The sled moves a surgical instrument or an endoscope along its axis. All four arms use the same one. Datum: the tool's axis is z = 0, and x runs up from the sled's lower end.

- Rail carriage: top at z = −62 mm, M3 threads at x = 13 and 33, y = ±10.
- Ball nut: M12 × 1, 8 mm long, entering from above on the axis z = −46 mm.
- Surrounding channel: ±17 mm wide at its narrow lower end, ±29 mm higher up. Its front edges lie at z = −32 mm.
- Tool adapter: rests at z = −24 mm, with 5 mm pins at x = 50 and 114. Its clips hook round edges at y = ±34 mm, 6 mm down.
- Four 16 mm motors with M10 × 1 noses at x = 64 and 94, y = ±19.
- Endoscope cradle: M3 at x = 23, y = ±26.
- Thrust: 60 N, 150 N at peak. 80 a year.

The thrust acts 46 mm from the screw, which puts 150 × 0.046 = 6.9 N m on the carriage. A solid foot under a flat deck takes this without a joint, so both are milled from one 6061-T6 bar.

The foot is 28 mm wide, which leaves 3 mm each side in the channel's narrow end. It is 46 mm long and holds both the nut's thread and the four carriage screws. Their heads sit in deep counterbores that stop above the screw's bore.

The deck is 6 mm thick, enough for the motors' 5 mm noses and right for the clips. It passes 2 mm over the channel's edges. Motor and cradle holes are in every sled, so one batch and one spare serve all arms.

The model, in CadQuery:

```python
"""Sled."""

import math
import cadquery as cq

SPAR_FLOOR = -75
SLED_L = 121
SLED_DECK = -24
SLED_SCREWS = [(x, y) for x in (13, 33) for y in (-10, 10)]
SCREW_Z = -46
NUT_AT = 46
DISCS = [(x, y) for x in (64, 94) for y in (-19, 19)]
CRADLE_SCREWS = [(23, -26), (23, 26)]
ADAPTER_PINS = [(50, 0), (114, 0)]

foot, deck = SPAR_FLOOR + 13, SLED_DECK - 6

# the sides bend at x = 40 with a radius of 20
bend = math.atan2(34 - 30, 40)
leg = 20 * math.tan(bend / 2)
bend_x, bend_y = 40 - leg * math.cos(bend), 34 - leg * math.sin(bend)

plate = (
    cq.Workplane("XY", origin=(0, 0, deck))
    .moveTo(0, -30)
    .lineTo(bend_x, -bend_y)
    .tangentArcPoint((40 + leg, -34), relative=False)
    .lineTo(SLED_L, -34)
    .lineTo(SLED_L, 34)
    .lineTo(40 + leg, 34)
    .tangentArcPoint((bend_x, bend_y), relative=False)
    .lineTo(0, 30)
    .close()
    .extrude(SLED_DECK - deck)
    .edges("|Z and >X").fillet(10)
    .edges("|Z and <X").fillet(6)
)
block = (
    cq.Workplane("XY", origin=(0, 0, foot))
    .box(NUT_AT, 28, deck - foot, centered=(False, True, False))
    .edges("|Z").fillet(3)
)

sled = (
    plate.union(block)
    .copyWorkplane(cq.Workplane("XY", origin=(0, 0, SLED_DECK)))
    .pushPoints(SLED_SCREWS).cboreHole(3.4, 6.2, SLED_DECK - (foot + 27))
    .copyWorkplane(cq.Workplane("YZ", origin=(NUT_AT, 0, SCREW_Z)))
    .pushPoints([(0, 0)]).cboreHole(9, 12, 12)  # M12 x 1 for the ball nut
    .copyWorkplane(cq.Workplane("XY", origin=(0, 0, SLED_DECK)))
    .pushPoints(DISCS).hole(10)  # M10 x 1 for the motors' noses
    .pushPoints(CRADLE_SCREWS).hole(3)
    .pushPoints(ADAPTER_PINS).hole(5.2)
)

result = sled
```
